A wiring harness rises through the hollow turning joint of a small robot arm and must be held just above it, inside the turret.

- Seat: a flat pad with two M4 threads 14 mm apart. The datum is the midpoint between them, on the pad.
- The harness is 15 mm thick. Its centre passes 21 mm to one side of the line through the threads and 66 mm above the pad. It runs along that line, rising at 35°.
- It is held by an ordinary cable tie. The fitter must be able to set the tie anywhere from 60 to 85 mm high, and it must not slip off the end.
- A tug of 50 N on the harness, in any direction, must not bend the holder for good.
- The screws are driven from above.
- Dry interior with some oil mist; 300 a year.

A strip bent once does this job: a foot for the screws and an upright for the tie. I laser cut it from 3 mm S235 and zinc plate it.

The upright's outer face stands 12 mm from the screw line, which leaves 1 to 2 mm between it and the harness. The foot is 18 × 26 mm, and the screw heads stay clear of the bend.

The tie needs a narrow neck, so the upright tapers from 26 mm to 10 mm at 55 mm height. The neck runs up to 96 mm, under a head 16 mm wide that keeps the tie on.

With 50 N at 85 mm, the bend sees 50 × 79 / 38.7 = 102 MPa and the start of the neck 50 × 30 / 14.7 = 102 MPa. The taper therefore spreads the stress evenly. Across the foot's two holes it can reach 50 × 83.5 / 25.2 = 166 MPa, still below the steel's 235 MPa yield. The corners of the tongue's outline are rounded 1.2 mm. The tie and the harness bear on the long edges of the neck. Square, as the laser leaves them, these could cut the tie and chafe the wires, so I have them rounded 0.5 mm on both faces before plating. The rounding runs on round the whole upright and along the foot's sides, and the sums above allow for it.

CAD program (CadQuery, mm):

```python
"""Long cable bracket."""

import cadquery as cq

BRACKET_HOLES, BRACKET_X, BRACKET_H, BRACKET_T = [(0, 7), (0, -7)], 12, 100, 3
BRACKET_FOOT, BRACKET_W, BRACKET_NECK, BRACKET_SHOULDER, BRACKET_TAPER = 18, 26, 10, 13, 42

t = BRACKET_T
top, side = BRACKET_H, BRACKET_W / 2
holes = BRACKET_HOLES
hole = 4.5

# A bent section with an inner radius of one thickness.
section = (
    cq.Workplane("XZ", origin=(BRACKET_X, side, 0))
    .moveTo(-BRACKET_FOOT, 0)
    .lineTo(-2 * t, 0)
    .tangentArcPoint((0, 2 * t), relative=False)
    .lineTo(0, top)
    .lineTo(-t, top)
    .lineTo(-t, 2 * t)
    .tangentArcPoint((-2 * t, t), relative=False)
    .lineTo(-BRACKET_FOOT, t)
    .close()
    .extrude(BRACKET_W)
)

# The long bracket has a headed tongue for a bundle that runs along it.
half = [
    (side, 0),
    (side, BRACKET_SHOULDER),
    (BRACKET_NECK / 2, BRACKET_SHOULDER + BRACKET_TAPER),
    (BRACKET_NECK / 2, top - 4),
    (8, top - 4),
    (8, top),
]
outline = (
    cq.Workplane("YZ", origin=(-BRACKET_FOOT, 0, 0))
    .polyline(half + [(-x, y) for x, y in half[::-1]])
    .close()
    .extrude(2 * BRACKET_FOOT)
    .edges("|X and (not <Z)")
    .fillet(1.2)
)

bracket = (
    section.intersect(outline)
    .copyWorkplane(cq.Workplane("XY"))
    .pushPoints(holes)
    .circle(hole / 2)
    .cutBlind(t)
)

# the neck's four long edges, for tie and harness; the rounding runs on along the edges that are tangent to them
bracket = bracket.edges("|Z").filter(lambda e: e.Length() > 30).fillet(0.5)

result = bracket
```
